Four uprights carry the deck and robot arm of a mobile machine tender, and this is one of them, needed 800 times a year. It stands on a steel foot plate whose top is 130 mm above the floor, 260 mm from the centreline and 360 mm from mid-length, and is joined at the top by 40 mm square steel rails from two sides, level with its end at 760 mm, with one more rail lower down. Deck load and the arm's tilting moment put up to 1.4 kN on it, the arm's acceleration pushes its top sideways with about 100 N, and any sway shows at the gripper.

Sway matters more than strength. A square steel tube 40 × 40 × 4 mm in S235 has a second moment of about 118,000 mm⁴ with its rounded corners. Standing alone as a cantilever, it would give 100 × 630³ / (3 × 210,000 × 118,000) = 0.34 mm; the rails reduce that.

Stress is low: 63 N m of bending gives 11 MPa, and 1.4 kN on about 555 mm² adds 2.5 MPa.

The 40 mm width matches the rails, so they meet it face to face and can be welded without packing.

The part is a plain length sawn to 630 mm, the distance from foot plate to rail top. It has no holes and no end machining, as everything is welded on. The frame is powder coated afterwards.

The part in CadQuery (millimetres):

```python
"""Post, drawn lying along x: +x is up in the machine, and the origin is at mid-length, 445 above the floor."""

import cadquery as cq

LEDGE_Z = 122
DECK_Z = 770
DECK_T = 10
FRAME_Z = DECK_Z - DECK_T
TUBE = 40
TUBE_WALL = 4
POST_FOOT_T = 8

POST_LENGTH = FRAME_Z - LEDGE_Z - POST_FOOT_T
length = POST_LENGTH

bore = (
    cq.Workplane("XY")
    .box(length, TUBE - 2 * TUBE_WALL, TUBE - 2 * TUBE_WALL)
    .edges("|X")
    .fillet(1)
)

tube = (
    cq.Workplane("XY")
    .box(length, TUBE, TUBE)
    .edges("|X")
    .fillet(TUBE_WALL + 1)
    .cut(bore)
)

result = tube
```
